The end plate of a small satellite carries a plasma probe, serves as its electrical reference and stops its four sprung booms at 90 degrees. From the plate's centre, in mm: ribs below have M2.5 threads at (±24.5, ±44); the probe's board hangs from flush M2.5 screws at (±33, ±33); an emitter 6.5 across comes up at (0, 9); the rails fill the corners beyond 41.5 both ways, with 1.6 fillets at their feet that reach in to y = ±39.9 along the left and right sides, in a body 100 square. The front hinge's axis runs along x at y = -15, 2.6 above the plate: its block, 6 square, is held to the probe's board by one screw and rises at x = -27.5, a 6 mm clip sits at x = -31, wires pass at x = -13.7, and the boom's knuckle, 5 square, is centred at x = -17.5, with a 5.5 tail that swings down under 5.3 N mm; three more hinges follow at quarter turns. Two plates are needed a year.

The knuckle's tail has to swing below the plate anyway, so the edge of its opening can be the stop. No separate stops are needed, and one milling set-up cuts all four edges alike.

I mill the plate from 2 mm aluminium sheet, taped down, and give it a conductive chromate finish because it is the electrical reference.

Each hinge has one window, 20 long and about 9 wide, which takes block, clip, knuckle and wires together. Its outer edge lies 2.5 from the hinge axis, half the knuckle's thickness, so the tail meets it flat when the boom has turned 90 degrees. Beside the block the edge steps back to 3.05, which leaves 0.05. The step's inner corner is drawn sharp; a 1.6 cutter rounds it and still clears the block by 0.2. Block and board have 0.2 of play on their screws, so even with its block square a boom could stop 0.05 / 2.6 = 0.019 rad or 1.1 degrees short, or 0.2 / 4.6 = 0.043 rad or 2.5 degrees late. A block can also turn on its one screw, and each degree of that moves the knuckle, 10 away, by 0.17. A 0.05 shim between each block and the edge, with the block pressed flat against it until all the screws are tight, squares the block and sets the angle. The spring presses there with about 5.3 / 3.6 = 1.5 N, which 2 mm of aluminium bears easily. The blow as the boom arrives is harder and is to be tested.

The corners are cut back and clear the rails' faces by at least 1.7. On the left and right the plate ends at y = ±39.5, 0.4 short of the toes of the rails' fillets; at ±40 it would lie 0.1 over them, where they are 0.003 high. The emitter's hole is 8 across and leaves 0.75 all round. Countersinks keep the board's screws flush. Four plain 2.7 holes at (±24.5, ±44) pass the M2.5 screws into the ribs. I drill no other holes: vents at (±47, ±25.5) would end blind on the side frames' bars, which fill 46 to 50, nothing would use any more, and the windows vent the body.

The model, in CadQuery:

```python
"""Top plate."""

import cadquery as cq

FACES = range(4)
END_OUT = 44
TOP_SCREW_U = 24.5
TOP_T, TOP_EDGE, TOP_SIDE, TOP_CORNER = 2, (33, 48), 49.8, (41, 39.5)  # the corner clears the toes of the rails' fillets
TOP_POSTS = 33
EMITTER_AT = (0, 9)
EMITTER_D = 6.5
BOOM_U = -17.5
HINGE_OUT = 15
KNUCKLE_W = 5
BLOCK_W = 6
BLOCK_X = -10
WINDOW_X, WINDOW_BACK, WINDOW_R = (-15, 5), 6.5, 0.8
CLEAR = {1.6: 1.8, 2: 2.2, 2.5: 2.7, 3: 3.2, 4: 4.3}


def mirrored(x, y):
    return [(-x, -y), (x, -y), (x, y), (-x, y)]


END_HOLES = mirrored(TOP_SCREW_U, END_OUT)
PROBE_HOLES = mirrored(TOP_POSTS, TOP_POSTS)


def make_top_plate():
    """Each window's outer edge is the stop of its boom."""
    step_x = BLOCK_X + BLOCK_W / 2 + 1
    block_y = -BLOCK_W / 2 - 0.05
    window = (
        cq.Workplane("XY")
        .polyline([
            (WINDOW_X[0], block_y),
            (step_x, block_y),
            (step_x, -KNUCKLE_W / 2),
            (WINDOW_X[1], -KNUCKLE_W / 2),
            (WINDOW_X[1], WINDOW_BACK),
            (WINDOW_X[0], WINDOW_BACK),
        ])
        .close()
        .extrude(TOP_T)
        .edges("|Z")
        .edges("<X or >X")
        .fillet(WINDOW_R)
        .translate((BOOM_U, -HINGE_OUT, 0))
    )
    quarter = [(TOP_SIDE, TOP_CORNER[1]), TOP_CORNER, TOP_EDGE]
    half = quarter + [(-x, y) for x, y in reversed(quarter)]
    plate = cq.Workplane("XY").polyline(half + [(-x, -y) for x, y in half]).close().extrude(TOP_T)
    for face in FACES:
        plate = plate.cut(window.rotate((0, 0, 0), (0, 0, 1), 90 * face))
    return (
        plate.faces(">Z")
        .workplane(origin=(0, 0, TOP_T))
        .pushPoints(END_HOLES)
        .hole(CLEAR[2.5])
        .pushPoints([EMITTER_AT])
        .hole(EMITTER_D + 1.5)
        .pushPoints(PROBE_HOLES)
        .cskHole(CLEAR[2.5], 5.7, 90)
    )


result = make_top_plate()
```
